- This is the head by which a prosthetic clamp grips a knee joint. The datum is the flat of the dome on which it stands.
- Clamp: four M8 set screws, tightened to 15 N m, press on four faces that lean outward by 14 degrees. The faces are 13 mm apart at 3 mm above the datum. The head is 11 mm tall.
- Dome: a square socket below the datum, 14.00 mm across and 11 mm deep, with corners of 2.5 mm radius. An M8 screw comes up through its floor and ends 3 to 4 mm above the datum.
- The clamp's wedging and a 150 N m walking moment together pull the head with 14 kN, at every step.
- Fresh water and sweat.
- 800 a year.

The clamp's screws bear on small areas of a narrow head, and I estimate a local peak near 740 MPa, still to be tested. Titanium grade 5 yields at about 830 MPa and doesn't rust, so it is my choice for now. But yield only covers a single load, and this one returns at every step. In fatigue, smooth bars of grade 5 bear about 500 MPa either way, and less under a steady pull or at a notch. The clamp's share of the 740 MPa is steady and the walker's share swings; I haven't separated them, so the head's life is not yet shown. It must pass the 3 million cycles of ISO 10328 before anyone walks on it.

The blank is turned and tapped M8 right through. The four faces are then undercut with a dovetail cutter. A 2 mm cove rounds the neck, where a sharp corner would start a crack. It leaves 12.8 mm across and, with the blunted corners, 111 mm² round the thread, so the direct pull is 14,000 / 111 = 126 MPa.

The shank is 14.03 mm square, and the screw draws it into the 14.00 mm socket without play. Its corners are turned to 16.6 mm diameter, which clears the socket's rounded corners. An 8.5 mm mouth, 3 mm deep, opens the thread at the top.

The model, in CadQuery:

```python
"""Pyramid. Standard prosthetic male pyramid; z = 0 is the flat of its dome."""

import math
import cadquery as cq

LEAD = 0.4  # lead-in of bores and shaft ends
PRESS = 0.03
PYRAMID_H, PYRAMID_NECK, PYRAMID_NECK_H, PYRAMID_LEAN = 11, 13, 3, 14
PYRAMID_CORNERS = [(8.3, 0), (8.3, PYRAMID_NECK_H), (10, 8.4), (7.4, PYRAMID_H)]  # turned outline that blunts the corners
COVE_R, COVE_Z, PYRAMID_MOUTH = 2, 2.4, (8.5, 3)  # the neck's cove; the hole in the top
COVE_X = PYRAMID_NECK / 2 + math.sqrt(COVE_R**2 - (PYRAMID_NECK_H - COVE_Z) ** 2)
SHANK_W = 14
SHANK_L = 11
PYRAMID_BOLT = 8

lean, far = math.tan(math.radians(PYRAMID_LEAN)), 12
pyramid = (
    cq.Workplane("XZ")
    .polyline([(0, -SHANK_L), (PYRAMID_CORNERS[0][0], -SHANK_L), *PYRAMID_CORNERS[1:], (0, PYRAMID_H)])
    .close()
    .revolve(360, (0, 0, 0), (0, 1, 0))
)

shank, neck, top = (SHANK_W + PRESS) / 2, PYRAMID_NECK / 2, PYRAMID_NECK / 2 + lean * (PYRAMID_H - PYRAMID_NECK_H)
cove = cq.Workplane("XZ").center(COVE_X, COVE_Z).circle(COVE_R).extrude(far, both=True)
flank = (
    cq.Workplane("XZ")
    .polyline([(shank, -SHANK_L), (far, -SHANK_L), (far, PYRAMID_H), (top, PYRAMID_H), (neck, PYRAMID_NECK_H), (shank, PYRAMID_NECK_H)])
    .close()
    .extrude(far, both=True)
    .union(cove)
)
for angle in (0, 90, 180, 270):
    pyramid = pyramid.cut(flank.rotate((0, 0, 0), (0, 0, 1), angle))

pyramid = pyramid.faces("<Z").edges().chamfer(LEAD)
pyramid = (
    pyramid.faces(">Z")
    .workplane(origin=(0, 0, PYRAMID_H))
    .cboreHole(PYRAMID_BOLT, PYRAMID_MOUTH[0], PYRAMID_MOUTH[1])
)

result = pyramid
```
